- Front corner post of a steel control cabinet. Two per cabinet, 240 a year.
- Datum: the inside corner of the front and side sheets, on top of the foot bar that the post stands on.
- Both sheets are fixed along it.
- The shoulder sheet above has its underside at 750.5 mm and runs into the front sheet with an inside bend radius of 1.5.
- Horizontal rails butt against its rear, 40 behind the front sheet. Their centres are at 44, 370.5 and 640 on the left, and at 44, 337 and 640 on the right.
- A deck at 660 leaves a corner 40.5 x 40.5 free.
- Load: 1,600 N downward, half the machine's weight when an uneven floor leaves it on two corners.
- The levelling foot that bears this load is screwed into the foot bar, 60.5 behind the front sheet and 30.5 from the side sheet.
- Dry workshop, inside the cabinet.

The rails end 40 behind the front sheet and the deck leaves 40.5, so a 40 mm square section fits both and gives the sheets and rails flat faces to weld to. I take standard S235 tube, 40 x 40 x 3. Its 428 mm² carry 1,600 N at under 4 MPa. The foot stands 40.5 behind the post's axis and 10.5 to the side of it, which adds bending of 65 and 17 N m. With a section modulus of 4,800 mm³ that makes about 21 MPa in all, against a yield strength of 235, so load doesn't decide the wall; 3 mm is there to take frame welds without burning through.

The post is sawn square at 749. That leaves 1.5 under the shoulder sheet, just enough for the post's front edge to clear the inside of the bend. A longer post would foul that radius and hold the sheet off.

It has no holes and no handed feature. The different rail heights are set when welding, so one piece serves left and right. It is powder coated with the finished frame.

The part in OpenSCAD (millimetres):

```openscad
// Front post, upright along z. The origin is the middle of its section at the lower end, 20 from the front sheet and 20 from the side sheet.

$fn = 96;

FLOOR_GAP = 80;
SKIN = 1.5;
TUBE = 40;
TUBE_WALL = 3;
TUBE_R = 4.5;
BAR_T = 8;
SILL = FLOOR_GAP + BAR_T;
SHOULDER = 840;
FRONT_POST = SHOULDER - 2 * SKIN - SILL;
eps = 0.01;

module rounded_square(size, r) {
    offset(r = r)
        square(size - 2 * r, center = true);
}

difference() {
    linear_extrude(height = FRONT_POST)
        rounded_square(TUBE, TUBE_R);
    translate([0, 0, -eps])
        linear_extrude(height = FRONT_POST + 2 * eps)
            rounded_square(TUBE - 2 * TUBE_WALL, TUBE_R - TUBE_WALL);
}
```
